Both rollers of a treadmill turn on fixed axles, and we want one axle for both places: 40,000 a year.

From the middle of the machine outward, on each side: the inner face of a 6201 bearing (bore 12, width 10) at 215 mm; a circlip DIN 471 12 x 1 against its outer face; the frame tube's inner wall at 235, with a slot 12.4 mm wide that carries the axle; an M6 screw across the axle at 245; and the inside of the tube's outer wall at 253.5. At the front the screw clamps the axle. At the rear it pulls the axle along the slot with 300 N to tension the belt.

A user standing at the belt's edge over the rear roller puts 1.44 kN on one bearing. Dusty, indoor.

Between bearing and slot the load has a short lever of about 16 mm, which gives 23 N m and 136 MPa in a 12 mm journal. Plain C45 bar carries that easily, so the standard bearing size decides the diameter.

The bar is 14 mm in the middle and turned down at both ends, to 11.99 over the zinc. The steps stand at 214.7 mm, so each bearing has 0.3 mm of float between step and circlip and isn't squeezed. The circlip grooves are standard, 11.5 x 1.1 mm.

At 245 mm an M6 thread goes right through. It serves both places: the axle is simply turned a quarter, so the screw comes from above at the front and from behind at the rear. The thread has the full 12 mm of the journal.

The ends stop at 252 mm, 1.5 short of the tube's wall. Turned, cross drilled, tapped and zinc plated. Zinc of 5 µm adds 0.01 mm to the diameter, so the journals are turned to 11.98 mm, +0/−0.02, and gauged after plating: none may be over 11.99. The bearings, whose bore may be as small as 11.992, then still slide on.

The part in CadQuery (millimetres):

```python
"""Axle."""

import cadquery as cq

DECK_Y = 245
BEARING_BORE = 12
BEARING_W = 10
BEARING_Y = 215
CLIP_GROOVE, CLIP_SLOT = 11.5, 1.1  # circlip DIN 471 12 x 1
AXLE_D = 14
AXLE_END = 252
JOURNAL = 11.99
AXLE_FLOAT = 0.3


def both_sides(corners):
    return corners + [(x, -y) for x, y in reversed(corners)]


r, groove, shoulder = JOURNAL / 2, BEARING_Y + BEARING_W, BEARING_Y - AXLE_FLOAT
profile = both_sides([
    (0, AXLE_END),
    (r - 0.5, AXLE_END),
    (r, AXLE_END - 0.5),
    (r, groove + CLIP_SLOT),
    (CLIP_GROOVE / 2, groove + CLIP_SLOT),
    (CLIP_GROOVE / 2, groove),
    (r, groove),
    (r, shoulder),
    (AXLE_D / 2, shoulder),
])
axle = cq.Workplane("XZ").polyline(profile).close().revolve(360, (0, 0, 0), (0, 1, 0))

# M6 cross holes
axle_holes = (
    cq.Workplane("YZ")
    .pushPoints([(0, -DECK_Y), (0, DECK_Y)])
    .circle(6 / 2)
    .extrude(BEARING_BORE, both=True)
)

result = axle.cut(axle_holes)
```
